- Job: rear wall and roof of a control cabinet, with a robot's lifting column passing up through the roof.
- Datum: the rear face, the cabinet's middle and the floor.
- Deck at 220 high, with M5 threads at 0 and ±140 across, 19 in from the rear face.
- Side walls 400 over their outer faces, 1.5 thick, corners chamfered 20. Their edges rise to 964, slope in at 46° from the horizontal and level off at 1,326.
- The column is 220 square, centred 609 in. It slides up and down and must not touch; a soft strip will close up to 10 mm of gap.
- The front hood comes down on the roof 956 in; reach under it.
- To be mounted: two M20 glands, two 22 mm sockets, an air regulator on two M5 screws 72 apart, a 120 mm outlet fan (screws on a 105 square), and two 22 mm brake-release controls that a standing person reaches while holding the arm.
- Dusty hall. Yearly need: 200.

Making wall, slope and roof from one sheet leaves no seam between them for dust. It is 1.5 mm 304, laser-cut and folded three times: sill, knee and roof edge.

The column's opening is 236 mm square, so 8 mm stays free all round for the strip. About 80 mm of roof remains on each side of it. The roof runs on to 968 mm from the rear face, 12 mm under the hood.

Warm air leaves high, so the fan's 116 mm opening is at 800 mm. The regulator hangs at 520 mm. Glands and sockets share a row at 300 mm, with the glands outside at ±105 mm and the sockets at ±35 mm, so that the cords drop to the floor and a short tube comes down from the regulator.

The two release controls are 120 mm up the slope, about 1,050 mm above the floor and 66 mm apart. One hand works them while the other guides the arm.

CAD program (build123d, mm):

```python
"""Back panel. Drawn about the cabinet's middle, with the floor at z = 0, the rear face at y = -795 and +y running inward; it is turned half round into its place."""

from math import cos, hypot, radians, sin, sqrt, tan
from build123d import *

MIDDLE = -186  # the cabinet's middle, from the column's axis
LENGTH = 1590
DECK_TOP = 220
WIDTH, ROOF, KNEE, SLOPE, CORNER, SKIN = 400, 1326, 964, 46, 20, 1.5
HOOD_TOP = 1427
HOOD_FLAT = 108
HOOD_SLOPE = 52
SILL = 30
ROOF_GAP = 8
CONTROL_HOLE, GLAND_HOLE = 22.3, 20.3  # IEC 60947-5-1; M20
CONTROL_PITCH = 66
RELEASE_UP = 120  # the brake release lies so far up the rear slope, where one hand reaches it and the other the arm
FAN = (120, 38)
FAN_SCREWS = 105
OUTLET_Z, INLET_Z, AIR_UNIT_Z = 800, 300, 520  # at the rear
SLEEVE = 220
HALF = LENGTH / 2
ROOF_HALF = HALF - (ROOF - KNEE) / tan(radians(SLOPE))
HOOD_FRONT = HALF - (HOOD_TOP - KNEE) / tan(radians(SLOPE))
HOOD_BACK = HOOD_FRONT - HOOD_FLAT - (HOOD_TOP - ROOF) / tan(radians(HOOD_SLOPE))
CLEARANCE = {3: 3.4, 4: 4.5, 5: 5.5, 6: 6.6, 8: 9, 10: 11, 12: 13.5}


def corners(width, height, x=0, y=0):
    return [(x + sx * width / 2, y + sy * height / 2) for sx, sy in ((-1, -1), (1, -1), (1, 1), (-1, 1))]


def mirrored(side):
    """A whole outline from its right half."""
    return [*side, *((-x, y) for x, y in reversed(side))]


def plate(outline, t, radius=0, at=Plane.XY, mode=Mode.ADD):
    with BuildSketch(at) as flat:
        with BuildLine():
            FilletPolyline(*outline, radius=radius, close=True) if radius else Polyline(*outline, close=True)
        make_face()
    extrude(flat.sketch, t, dir=at.z_dir, mode=mode)


def block(width, height, z0, z1, x=0, y=0, radius=0, mode=Mode.ADD, at=Plane.XY):
    plate(corners(width, height, x, y), z1 - z0, radius, at.offset(z0), mode)


def rounds(places, d, t, at=Plane.XY):
    """Round holes through a sheet."""
    with BuildSketch(at) as flat:
        with Locations(*places):
            Circle(d / 2)
    extrude(flat.sketch, t, dir=at.z_dir, mode=Mode.SUBTRACT)


def setback(angle, t, r=None):
    """From the outer corner of a fold to where its radius begins."""
    return ((r or t) + t) * tan(radians(abs(angle)) / 2)


def fold(face, a, b, angle, t, r=None):
    """Bends a sheet along its edge a to b, toward its thickness if the angle is positive. Gives the plane of the next panel, which lies left of that edge."""
    a, b = (face.from_local_coords(p) for p in (a, b))
    edge = Plane(a, x_dir=b - a, z_dir=face.z_dir)
    hinge = Axis(a + face.z_dir * (t + (r or t) if angle > 0 else -(r or t)), edge.x_dir * (1 if angle > 0 else -1))
    revolve(Face(Wire.make_polygon([a, b, b + face.z_dir * t, a + face.z_dir * t])), hinge, abs(angle))
    turn = lambda v: v.rotate(Axis((0, 0, 0), hinge.direction), abs(angle))
    return Plane(hinge.position + turn((a + b) / 2 - hinge.position), x_dir=edge.x_dir, z_dir=turn(edge.z_dir))


def lip(face, a, b, angle, depth, t, r=None):
    """A rectangular flange, depth from the outer corner."""
    panel, flat = fold(face, a, b, angle, t, r), depth - setback(angle, t, r)
    plate(corners(hypot(b[0] - a[0], b[1] - a[1]), flat, y=flat / 2), t, at=panel)
    return panel


SILL_SCREWS = [(x, MIDDLE + s * (HALF - SILL + 11)) for s in (1, -1) for x in (-140, 0, 140)]
INNER = WIDTH / 2 - SKIN  # the end panels and the roof lie between the side walls
END_HALF = WIDTH / 2 - CORNER - SKIN * (sqrt(2) - 1)
END_FACE = Plane((0, -HALF, 0), x_dir=(-1, 0, 0), z_dir=(0, 1, 0))  # x runs to the left, y is the height
SLOPE_FACE = Plane((0, -HALF, KNEE), x_dir=(1, 0, 0), z_dir=(0, -sin(radians(SLOPE)), cos(radians(SLOPE))))  # z points out, y up the slope
ROOF_RISE = (ROOF - KNEE) / sin(radians(SLOPE))
REAR_FITTINGS = {"Mains gland": 105, "Guard socket": 35, "Carton socket": -35, "Air gland": -105}
RELEASE_CONTROLS = {"Release selector": (-CONTROL_PITCH / 2, RELEASE_UP), "Release button": (CONTROL_PITCH / 2, RELEASE_UP)}
AIR_UNIT_SCREWS = [(s * 36, AIR_UNIT_Z) for s in (1, -1)]


def end_panel(vent_z):
    """The upright end of the cabinet with its sill and its vent. Gives the plane of the slope."""
    t, low, high = SKIN, DECK_TOP + setback(90, SKIN), KNEE - setback(90 - SLOPE, SKIN)
    plate(mirrored([(END_HALF, low), (END_HALF, high)]), t, at=END_FACE)
    sill = lip(END_FACE, (END_HALF, low), (-END_HALF, low), 90, SILL, t)
    rounds([(x, y - MIDDLE + HALF - setback(90, t)) for x, y in SILL_SCREWS if y < MIDDLE], CLEARANCE[5], t, sill)
    rounds([(0, vent_z)], FAN[0] - 4, t, END_FACE)
    rounds(corners(FAN_SCREWS, FAN_SCREWS, y=vent_z), CLEARANCE[4], t, END_FACE)
    return fold(END_FACE, (-END_HALF, high), (END_HALF, high), 90 - SLOPE, t)


SLOPE_FOOT = [(END_HALF, 0), (END_HALF, 1.5), (INNER, CORNER / cos(radians(SLOPE)) + 1)]

t = SKIN
rise, start = ROOF_RISE - setback(90 - SLOPE, t) - setback(SLOPE, t), ROOF_HALF - setback(SLOPE, t)
with BuildPart() as back:
    slope = end_panel(OUTLET_Z)
    plate(mirrored([*SLOPE_FOOT, (INNER, rise)]), t, at=slope)
    roof = fold(slope, (-INNER, rise), (INNER, rise), SLOPE, t)
    plate(mirrored([(INNER, 0), (INNER, start + HOOD_BACK + 12)]), t, at=roof)
    block(SLEEVE + 2 * ROOF_GAP, SLEEVE + 2 * ROOF_GAP, 0, t, y=start + MIDDLE, radius=4, mode=Mode.SUBTRACT, at=roof)
    for name, x in REAR_FITTINGS.items():
        rounds([(x, INLET_Z)], GLAND_HOLE if "gland" in name else CONTROL_HOLE, t, END_FACE)
    rounds(AIR_UNIT_SCREWS, CLEARANCE[5], t, END_FACE)
    rounds(RELEASE_CONTROLS.values(), CONTROL_HOLE, t, SLOPE_FACE.offset(-t))

result = back.part
```
